We need the floor of a weatherproof antenna housing on a field robot; 30 a year. It also has to act as ground plane for two satellite antennas, 500 mm apart.

From its centre, with y lengthwise:
- The ASA dome's rim is round-ended, 705 × 195 mm inside, and leans in slightly. Eight M4 lugs under it stand on the floor at x ±78, y ±140 and ±245.
- Antennas: M3 at x ±18, y ±250. Receiver: M3 at x ±28, y 160.
- The pedestal below has M4 inserts at x ±24, y −80 and 88.
- A cable enters at y 58 by an M16 gland.

A foam gasket is glued along the floor's edge. Expect rain, and temperatures 40 K either side of assembly. The dome must not crack or leak as it grows and shrinks.

A ground plane must conduct, so the floor is aluminium 5052, 3 mm thick, cut flat by laser. It weighs about 1 kg.

ASA moves more than aluminium, by about 0.07 mm per metre and kelvin. Over 40 K the farthest lugs, 257 mm from the centre, shift by 0.7 mm. Their holes are therefore 6 mm for M4 screws, which leaves 1 mm each way; sealing washers must cover them. At the dome's ends the shift is 1 mm. The floor is 701 × 191 mm, 2 mm inside the rim all round, and still has about 0.7 left at its upper edge when the dome shrinks.

The other holes have normal clearance: 4.5 mm for the pedestal, 3.4 for antennas and receiver, 16.3 for the gland, 12.3 for a vent. There are no more openings, since each one has to be sealed. The vent is there because a closed dome can't breathe. Without it, warming by 40 K raises the pressure inside by about 14 kPa, or 1.7 kN on the floor, which the foam won't hold; when the dome then cools in the rain, it sucks water in past the gasket. The vent's hole lies at x −40, y −180, clear of pedestal, lugs and antennas. It takes an M12 vent plug with a waterproof membrane and its own seal, fitted from below; the plug's nut goes on inside, before the dome is closed.

The model, in CadQuery:

```python
"""Radome base. Ground plane of the two GNSS antennas, and the sealed floor of the dome: the cable enters by a gland, the dome breathes through a membrane vent, and every screw has a sealing washer."""

import cadquery as cq

SIDES = (-1, 1)
CLEAR = {3: 3.4, 4: 4.5, 5: 5.5, 6: 6.6, 8: 9, 10: 11}  # clearance holes
MOUNT_CABLE = 58
PEDESTAL_SCREWS = [(x, y) for x in (-24, 24) for y in (-80, 88)]
RADOME_L = 710
RADOME_W = 200
RADOME_BASE_T = 3
BASE_INSET = 4.5
LUG_X = 78
LUG_Y = (-245, -140, 140, 245)
LUG_HOLE = 6
LUG_SCREWS = [(s * LUG_X, y) for s in SIDES for y in LUG_Y]
BASELINE = 500
PATCH_SCREWS = (-18, 18)
RECEIVER_Y = 160
RECEIVER_SCREWS = (-28, 28)
LOCK_HOLE = 16.3
VENT = (-40, -180)
VENT_HOLE = 12.3  # for an M12 vent plug, fitted from below

base = (
    cq.Workplane("XY")
    .slot2D(RADOME_L - 2 * BASE_INSET, RADOME_W - 2 * BASE_INSET, 90)
    .extrude(RADOME_BASE_T)
)

for points, d in (
    (PEDESTAL_SCREWS, CLEAR[4]),
    (LUG_SCREWS, LUG_HOLE),
    ([(0, MOUNT_CABLE)], LOCK_HOLE),
    ([VENT], VENT_HOLE),
    ([(x, RECEIVER_Y) for x in RECEIVER_SCREWS], CLEAR[3]),
    ([(x, s * BASELINE / 2) for s in SIDES for x in PATCH_SCREWS], CLEAR[3]),
):
    base = base.cut(cq.Workplane("XY").pushPoints(points).circle(d / 2).extrude(RADOME_BASE_T))

result = base
```
